A rope sheave turns on a ball bearing on a fixed 20 mm axle between two steel plates. It sits off centre, and something has to keep it from sliding toward the nearer plate. From the bearing's side face to that plate's inner face is 48.5 mm. The bearing's inner ring reaches to about 30 mm across; beyond that everything turns, so don't touch it. The sheave's shoulder beside the bearing leaves 45 mm free.

Both falls of the rope run slightly askew; allow 90 N sideways at the 3,000 N peak. Nothing may squeeze the bearing. It lives inside a closed column. 60 a year.

The job is to fill a gap, with almost no load, so a plain sleeve round the axle does it. I saw it from aluminium tube, 25 mm outside with a 2 mm wall. The 21 bore slips over the 20 axle, and 25 outside bears on the inner ring alone, well clear of the turning outer ring and the sheave's shoulder.

The length is 48.25 mm, a quarter of a millimetre less than the gap. Cut longer than the gap, it would press on the bearing or not go in at all, so the length is the one size to watch.

The ring of metal has 144 mm², so 90 N is 0.6 MPa. Steel would gain nothing. The ends are deburred by tumbling.

The part in FreeCAD (millimetres):

```python
"""Short sheave spacer."""

import FreeCAD as App
import Part
from FreeCAD import Vector

BOOM_REACH = 870
UPRIGHT = (120, 50, 5)
UPRIGHT_Y = 115
CORE_HALF = UPRIGHT_Y - UPRIGHT[1] / 2
CHEEK_T = 10
BOOM_HALF = CORE_HALF - CHEEK_T
SHEAVE_R = 60
ROPE_X = 75
UNIT_X = ROPE_X - SHEAVE_R
SHEAVES = {"return sheave": (UNIT_X, 24, 2400), "head sheave": (ROPE_X + SHEAVE_R, 0, 2525), "tip sheave": (BOOM_REACH - SHEAVE_R, 0, 2568)}
SHEAVE_HALF, END_PLAY = 7.5, 0.25  # half the bearing's width; play of each spacer, and at each end of the axle


def round_tube(diameter, wall, length):
    """A sawn length of stock, along z from 0."""
    outside = Part.makeCylinder(diameter / 2, length)
    bore = Part.makeCylinder(diameter / 2 - wall, length)
    return outside.cut(bore)


length = BOOM_HALF - SHEAVE_HALF - END_PLAY - SHEAVES["return sheave"][1]

result = round_tube(25, 2, length)
Part.show(result)
```
